Two ball bearings on a robot's wheel axle must stay a fixed distance apart. A screw in the axle's end clamps their inner rings against a shoulder, and the clamping force has to pass from one ring to the other.

- Axle: 17.01 mm diameter between the bearings.
- Gap between the inner rings' faces: 7 mm.
- Each inner ring's face reaches out to 22.8 mm diameter; the seals and outer rings beyond it must stay free.
- A stationary hub surrounds the gap with a bore of 30 mm and holds a spring washer of 29 mm inside diameter.
- Clamping force: up to 8 kN. The part turns with the axle at up to 116 rpm.
- The outer bearing floats in the hub on the spring washer.
- Closed against dirt. Four wheels per robot, 240 pieces a year.

This is a plain ring in compression. It is 7 mm long to fill the gap, and 22 mm outside, so it stays on the inner rings with 0.4 mm to spare all round and clears the spring washer by 3.5 mm. The bore is 17.2 mm: it slides over the bearing seat without scraping it.

All edges are broken by 0.3 mm, which leaves end faces of 21.4 by 17.8 mm, or 111 mm². The clamp's 8 kN presses on them with 72 MPa. Aluminium 6061-T6 yields at about 275 MPa, so steel isn't needed.

It is turned from tube, parted off and faced to length. What matters is that the two faces are parallel, since a wedge would tilt the inner rings. The exact length matters less, because the floating outer bearing takes up a small error.

The model, in OpenSCAD:

```openscad
// Bearing spacer.

$fn = 96;

AXLE_D = 17;
BEARING_W = 10;
BEARING_Z = [-4, 13];

// A plain ring with broken edges.
module sleeve(d, inside, z0, z1, edge = 0.3) {
    rotate_extrude()
        polygon([
            [inside / 2 + edge, z0],
            [d / 2 - edge, z0],
            [d / 2, z0 + edge],
            [d / 2, z1 - edge],
            [d / 2 - edge, z1],
            [inside / 2 + edge, z1],
            [inside / 2, z1 - edge],
            [inside / 2, z0 + edge]
        ]);
}

sleeve(22, AXLE_D + 0.2, 0, BEARING_Z[1] - BEARING_Z[0] - BEARING_W);
```
